Datum for this job: the rear face of a servo motor's bracket and the shaft axis; Z rearward, X across, Y up. The piece encloses the encoder behind that face and brings out its lead.

- Bracket: 60 mm square, corners relieved for M5 screws on a 70 mm circle; match it.
- Gasket between: 1 mm thick, to be held at 0.75 mm.
- Fixing: four M3 threads, 4.4 mm deep, on a 55 mm circle, from 60 degrees, each at the bottom of a recess 5.9 mm across and 0.8 mm deep.
- Inside: encoder 41.4 mm across up to Z 19.8; its lead's loop up to Z 28.5. The encoder's flat spring, at Z 3.5 to 3.8, is 35 mm square, and its two ears reach X ±26.5.
- Lead: opening 8.6 × 7.6 mm in the top at X -8.8, Z 12.8. Its outlet needs a flat from X -16.2 to 4.2, back to Z 25.5, and M2.5 threads at X -8.8, Z 3.5 and 22.1.
- End by Z 48.
- IP43; knocks in handling; 20,000 a year.

A closed box with bosses and a side opening, at this volume, is a die casting: A380 with 2 mm walls, a slide for the lead's opening, and draft inside and out. It is 30.25 mm long, which leaves 0.5 mm behind the lead's loop.

Round each screw a 5.5 mm collar stands 1.55 mm proud of the open edge. It enters the bracket's recess by 0.8 mm, bottoms there and leaves the 0.75 mm gap. So one feature places the cover and limits the gasket's squeeze.

Screws through the full length would be over 30 mm long. Instead, deep 6.5 mm counterbores take the heads down to 5 mm from the edge, and M3 × 10 screws do. Each boss fills the corner behind it, which avoids a thin sliver of steel in the die.

A 2 mm wall is too thin for the outlet's threads, so a rib under the top gives them 5.5 mm of metal.

CAD program (CadQuery, mm):

```python
"""Encoder cover. Z = 0 is its open edge, 0.75 mm behind the bracket's rear face.

REAR_END_AT, COVER_AT, LENGTH and the hood's "at" count from the motor's mounting face, 92 mm in front of the bracket's rear face.
The hood is the lead's outlet.
"""

import math
import cadquery as cq

SIDE = 60
HALF = SIDE / 2
REAR_END_AT = 92
LENGTH = 123
RELIEF_R, EDGE_R = 5, 2  # the corner reliefs clear an M5 socket head and its key
MOUNT_PCD = 70
DRAFT = 1
CORE_DRAFT = 2
M3_CLEAR = 3.4
WINDOW_CORNER = 2
GASKET_GAP = 0.75
COVER_AT = REAR_END_AT + GASKET_GAP
COVER_L, COVER_WALL, COVER_EDGE = LENGTH - COVER_AT, 2, 1.5
COVER_PCD = 55
COVER_ANGLE = 60
COVER_BOSS_R = 4.8
COVER_GRIP = 5
STOP_D = 5.5
STOP_SINK = 0.8
STOP_H = GASKET_GAP + STOP_SINK
COVER_RIB_W, COVER_RIB_Y = 5.5, 24.5
COVER_HEAD_D = 6.5  # DIN 974-1 counterbore for M3, at its seat
ENCODER_HOOD = dict(at=104.8, levels=[(0, 15.4, 13), (6, 15.2, 12.7), (12.7, 13.4, 12)], ear=(8, 9.3), ear_h=3, flare=5, screw=8,
                    lead=6.5, axis=6.6, sleeve=(9.3, 11), flange=9.2, ribs=[(-2.4, 11.6, 13), (-5, 10.4, 11.6)], window=(8, 8.6, 7.6))
ENCODER_OUTLET_Y = -0.8


def turned(u, v, degrees):
    """The point (u, v), turned about the origin."""
    c, s = math.cos(math.radians(degrees)), math.sin(math.radians(degrees))
    return u * c - v * s, u * s + v * c


def circle_of(pcd, count, first=0):
    return [turned(pcd / 2, 0, first + k * 360 / count) for k in range(count)]


MOUNT_HOLES = circle_of(MOUNT_PCD, 4, 45)
COVER_HOLES = circle_of(COVER_PCD, 4, COVER_ANGLE)
ENCODER_HOOD_X, ENCODER_HOOD_Z = ENCODER_OUTLET_Y - ENCODER_HOOD["ear"][0], ENCODER_HOOD["at"] - COVER_AT
ENCODER_HOOD_HOLES = [(ENCODER_HOOD_X, ENCODER_HOOD_Z + side * ENCODER_HOOD["ear"][1]) for side in (-1, 1)]
ENCODER_WINDOW = (ENCODER_OUTLET_Y - ENCODER_HOOD["window"][0], ENCODER_HOOD_Z, *ENCODER_HOOD["window"][1:])
ENCODER_SEAT = (-16.5, 4.5, 0, 25.4)


def outline(arcs, z=0, inset=0):
    """A closed outline through arcs (x, y, radius, from angle, to angle), joined by straight lines and moved inward by inset."""
    path, end = cq.Workplane("XY"), None
    for x, y, radius, a0, a1 in arcs:
        radius += inset if a1 < a0 else -inset  # clockwise arcs are hollow
        points = [turned(radius, 0, angle) for angle in (a0, (a0 + a1) / 2, a1)]
        start, middle, stop = [(x + u, y + v) for u, v in points]
        if end is None:
            path = path.moveTo(*start)
        elif math.dist(start, end) > 1e-6:
            path = path.lineTo(*start)
        path = path.threePointArc(middle, stop)
        end = stop
    return path.close().translate((0, 0, z)).val()


def body_corner(inset=0):
    """One relieved corner of the square, as arcs."""
    flat, notch = HALF - inset, MOUNT_HOLES[0][0] - RELIEF_R - inset
    edge = max(EDGE_R - inset, 1)
    return [
        (flat - edge, notch - edge, edge, 0, 90),
        (*MOUNT_HOLES[0], RELIEF_R + inset, -90, -180),
        (notch - edge, flat - edge, edge, 0, 90),
    ]


def four_corners(corner):
    return [(*turned(x, y, 90 * k), r, a0 + 90 * k, a1 + 90 * k) for k in range(1, 5) for x, y, r, a0, a1 in corner]


def drafted(arcs, length, angle=DRAFT):
    """An outline extruded along Z, narrowing by its draft."""
    inset = length * math.tan(math.radians(angle))
    return cq.Workplane(obj=cq.Solid.makeLoft([outline(arcs), outline(arcs, length, inset)], True))


def top_window(window):
    """A cored window in a top face, narrowing inward."""
    across, along, width, length = window
    return (
        cq.Workplane("XZ", origin=(across, HALF, along))
        .placeSketch(cq.Sketch().rect(width, length).vertices().fillet(WINDOW_CORNER))
        .extrude(7, taper=CORE_DRAFT)
    )


def top_seat(seat, depth=1):
    x0, x1, z0, z1 = seat
    return cq.Workplane("XY").box(x1 - x0, depth, z1 - z0, centered=False).translate((x0, HALF - depth, z0))


def cover_room(r=1.4):
    """What the core forms inside the cover."""
    flat, relief = HALF - COVER_WALL, RELIEF_R + COVER_WALL
    (x, y), (mx, my) = COVER_HOLES[0], MOUNT_HOLES[0]

    # Each boss fills the corner behind it, and runs into the relief and the flat side with a radius
    reach, gap = COVER_BOSS_R + r, math.dist((x, y), (mx, my))
    between = math.acos((reach**2 + gap**2 - (relief + r) ** 2) / (2 * reach * gap))
    a_relief = math.degrees(math.atan2(my - y, mx - x) - between)
    a_flat = -180 - math.degrees(math.asin((flat - r - y) / reach))
    (u0, v0), (u1, v1) = turned(reach, 0, a_relief), turned(reach, 0, a_flat)
    meet = math.degrees(math.atan2(y + v0 - my, x + u0 - mx))
    corner = [
        body_corner(COVER_WALL)[0],
        (mx, my, relief, -90, meet),
        (x + u0, y + v0, r, meet + 180, a_relief + 180),
        (x, y, COVER_BOSS_R, a_relief, a_flat),
        (x + u1, y + v1, r, a_flat + 180, 90),
    ]

    # The rib that takes the hood's screws
    left, right = ENCODER_HOOD_X - COVER_RIB_W / 2, ENCODER_HOOD_X + COVER_RIB_W / 2
    rib = [
        (right + r, flat - r, r, 90, 180),
        (right - r, COVER_RIB_Y + r, r, 0, -90),
        (left + r, COVER_RIB_Y + r, r, -90, -180),
        (left - r, flat - r, r, 0, 90),
    ]
    room = drafted(rib + four_corners(corner), COVER_L - COVER_WALL, 1.3)
    return room.faces(">Z").edges().fillet(0.6)


def cover_casting():
    part = (
        drafted(four_corners(body_corner()), COVER_L)
        .faces(">Z").edges().fillet(COVER_EDGE - 0.2)
        .union(top_seat(ENCODER_SEAT))
        .cut(cover_room())
        .cut(top_window(ENCODER_WINDOW))
    )
    for x, y in COVER_HOLES:
        stop = cq.Solid.makeCone(STOP_D / 2 - 0.04, STOP_D / 2, STOP_H, cq.Vector(x, y, -STOP_H))
        head = cq.Solid.makeCone(COVER_HEAD_D / 2, COVER_HEAD_D / 2 + 0.6, COVER_L - COVER_GRIP, cq.Vector(x, y, COVER_GRIP))
        screw = cq.Solid.makeCone(M3_CLEAR / 2 + 0.08, M3_CLEAR / 2, COVER_GRIP + STOP_H, cq.Vector(x, y, -STOP_H))
        part = part.union(cq.Workplane(obj=stop)).cut(cq.Workplane(obj=head)).cut(cq.Workplane(obj=screw))
    return part


hood_screws = cq.Workplane("XZ", origin=(0, HALF, 0)).pushPoints(ENCODER_HOOD_HOLES).circle(1.25).extrude(8)

result = cover_casting().cut(hood_screws)
```
